Inside a slim spindle motor, this core carries the field of a three-phase winding round a two-pole rotor at up to 1,000 Hz, or 60,000 rpm, and the motor must give 180 W steadily at 4 A and 330 W briefly at 7 A. Measured from the step in the motor sleeve where the core's front end stops, the sleeve's bore is 25 mm, the rotor's 9.97 mm magnet runs from 0 to 44 mm under an 11 mm guard sleeve, and the rear cap begins at 51.5 mm; three full-pitch coils need 6 mm beyond each end of the core, and an 11 mm bearing must pass through it when the rotor is drawn out. Dry cooling air flows past the rotor, the winding may reach 120 °C, the torque reaction is at most 0.09 N m, and we build 300 motors a year.

At 1,000 Hz, eddy currents decide the sheet. Their loss grows with thickness squared, so 0.35 mm sheet would lose about three times as much as the 0.2 mm NO20 I use. A core takes 44 / 0.2 = 220 sheets, or 66,000 a year. I judge that too few for a stamping die, so they are laser-cut, bonded on a mandrel and ground outside.

The core is as long as the magnet, 44 mm. The short-duty power asks the most, 330 / (6,283 x 7) = 0.0075 N m per ampere; I expect 0.0084, to be tested.

The 12 mm bore leaves 0.5 mm round the rotor for running and air, and lets the 11 mm bearing through. Six slots take the three full-pitch coils, one coil side in each. With two poles, the tooth facing a pole and the yoke each carry half the pole's flux, so both are 2.9 mm wide. That leaves about 17 mm² per slot, with a 1 mm mouth for the wire.

The outside is 24.97 mm, which leaves 0.03 mm on diameter for the adhesive in the sleeve.

The model, in OpenSCAD:

```openscad
// Stator core.

$fn = 192;

BOND = 0.03;
CORE_D = 25;
CORE_BORE = 12;
CORE_L = 44;
SLOTS = 6;
SLOT_IN = 13;
SLOT_OUT = 19.2;
TOOTH_W = 2.9;
SLOT_MOUTH = 1;
SLOT_FILLET = 0.4;

module stator_slots() {
    offset(r = SLOT_FILLET) offset(delta = -SLOT_FILLET)
        difference() {
            circle(d = SLOT_OUT);
            circle(d = SLOT_IN);
            for (i = [0 : SLOTS - 1])
                rotate(i * 360 / SLOTS)
                    translate([SLOT_IN / 2, 0])
                        square([SLOT_IN / 2, TOOTH_W], center = true);
        }
}

module core() {
    linear_extrude(CORE_L)
        difference() {
            circle(d = CORE_D - BOND);
            circle(d = CORE_BORE);
            stator_slots();
            for (i = [0 : SLOTS - 1])
                rotate((i + 0.5) * 360 / SLOTS)
                    translate([CORE_BORE / 2, 0])
                        square([2 * (SLOT_IN - CORE_BORE), SLOT_MOUTH], center = true);
        }
}

core();
```
